A unit of up to 1,500 kg stands on long, padded supports on a pallet. Part of its underside is higher than the rest, and needs a raised landing on each support.

The support's top is flat, 100 mm wide and 744 mm above the floor; the landing must meet the unit at 764 mm. Two M6 threads, 110 mm apart along the support, lie in a steel plate under its 10 mm plastic pad, which has clearance holes. The landing is centred between them.

With the load off centre, one landing could take as much as 10.3 kN. The unit is lowered by crane and its machined faces must not be scratched. No paint. We use 120 a year.

The landing has to be 20 mm high, soft enough not to mark a machined face, and firm enough to keep its height. Acetal does this without any coating. A block 70 x 160 mm offers 11,200 mm², so 10.3 kN presses with about 0.9 MPa, far below what acetal carries. Rubber would sink unevenly under an off-centre load.

The shape is a plain plate, cut from 20 mm sheet. At 70 mm wide it stays 15 mm inside the support's edges, and the 160 mm length leaves 25 mm beyond each screw. Corners are rounded to 9 mm.

Two 6.6 mm holes, 110 mm apart, take long M6 screws through the pad into the steel. They are countersunk to 15.4 mm at 90°, so that the steel heads lie 1 mm below the top and can't scratch a machined face. Countersinks of 13.4 mm would only bring the heads flush with the top: nothing would hold the unit clear of them, and the acetal gives slightly under load. A worn landing is replaced by undoing two screws.

The part in CadQuery (millimetres):

```python
"""Rest."""

import cadquery as cq

REST_PITCH = 110
CLEAR = {3: 3.4, 4: 4.5, 5: 5.5, 6: 6.6, 8: 9, 10: 11, 12: 13.5}
SIDES = (1, -1)

SUNK = 2.24  # ISO 10642 head, in diameters
REST_H, REST_SINK = 20, 1  # the screw heads lie 1 below the top, clear of the unit's machined face

result = (
    cq.Workplane("XY")
    .box(70, REST_PITCH + 50, REST_H, centered=(True, True, False))
    .edges("|Z")
    .fillet(9)
    .faces(">Z")
    .workplane(origin=(0, 0, REST_H))
    .pushPoints([(0, s * REST_PITCH / 2) for s in SIDES])
    .cskHole(CLEAR[6], 2 * (SUNK * 3 + REST_SINK), 90)
)
```
